The index plate of a collet indexer has 24 holes, and a screw in each opens or closes it. An open screw must come to a stop and jam lightly there, or it would work loose. One part on the plate's rear face has to stop all 24.
- Plate: 98 mm across, 19 mm thick. Marks on its rim start 10 mm from the rear face and must stay readable.
- Screws: M8 × 1, on a 39 mm radius. Open, they end level with the rear face. That end is flat over 6.6 mm, with a socket for a 4 mm hexagon key, which must still go in.
- The plate has six M3 threads on a 45.8 mm radius, 60° apart, each midway between two screws.
- Each screw is nipped with 1 N m at most.
- Room: 107 mm across, and 5 mm behind the plate. Near the rim the closer's lever, when lifted, leaves less: 4 mm at a radius of 52 mm and 3 mm at 53.5 mm.
- It turns with the spindle, among chips and coolant.
- 500 a year.

The stop must overlap the screws but not their sockets, which leaves little choice for its bore. A 4 mm hexagon reaches 41.3 mm from the axis and the screw's flat end 42.3 mm. A bore of 83 mm puts the edge at 41.5 mm, so the key passes and 0.8 mm of the end face is caught.

A nip of 1 N m pushes with roughly 1 N m / (0.2 × 8 mm) = 625 N. The lip is 3 mm thick, which clears the lifted lever by about 1 mm. It takes 24 countersunk M3 screws, one in each gap between the M8 screws, with 1.3 mm of steel left below each countersink.

The plate's six threads are too few. With all 24 M8 screws open, the push is 24 × 625 N = 15 kN, or 2.5 kN on each of six M3 screws, and the lip prying on the plate's rim can more than double that. A countersunk M3 screw of class 8.8 breaks at about 3.2 kN. With 24 M3 screws, each carries 0.6 kN, or 1.6 kN with the worst prying. The plate's designer is therefore asked for 18 more M3 threads, as deep as the six and on the same 45.8 mm radius, one midway in each gap that has none.

A skirt reaches 7 mm along the plate's rim. It centres the ring with 0.1 mm of play, stiffens the lip and ends 3 mm short of the marks. The outside is 104 mm across, with 0.5 mm chamfers.

All of this is round work apart from the 24 holes, so the ring is turned, in free-cutting steel.

CAD program (CadQuery, mm):

```python
"""Knurled ring, drawn without its knurl.

z = 0 is the ring's own rear face, 3 mm behind the plate's, and z points to the front.
"""

from math import cos, radians, sin
import cadquery as cq


def polar(r, angle):
    return r * cos(radians(angle)), r * sin(radians(angle))


DIVISIONS = 24
STEP = 360 / DIVISIONS
PLATE_D = 98
RING_D, RING_H, RING_LIP, RING_BORE = 104, 10, 3, 83
RING_SCREWS = [polar(45.8, STEP / 2 + STEP * k) for k in range(DIVISIONS)]  # one in each gap between the M8 screws
M3_HOLE = 3.4
M3_SINK = 6.72

# seen from below, y points the other way
underside = cq.Plane(origin=(0, 0, 0), xDir=(1, 0, 0), normal=(0, 0, -1))

ring = (
    cq.Workplane("XY")
    .circle(RING_D / 2)
    .extrude(RING_H)
    .faces("|Z")
    .edges()
    .chamfer(0.5)
    .faces(">Z")
    .workplane(origin=(0, 0, RING_H))
    .cboreHole(RING_BORE, PLATE_D + 0.1, RING_H - RING_LIP)
    .copyWorkplane(cq.Workplane(underside))
    .pushPoints([(x, -y) for x, y in RING_SCREWS])
    .cskHole(M3_HOLE, M3_SINK, 90)
)

result = ring
```
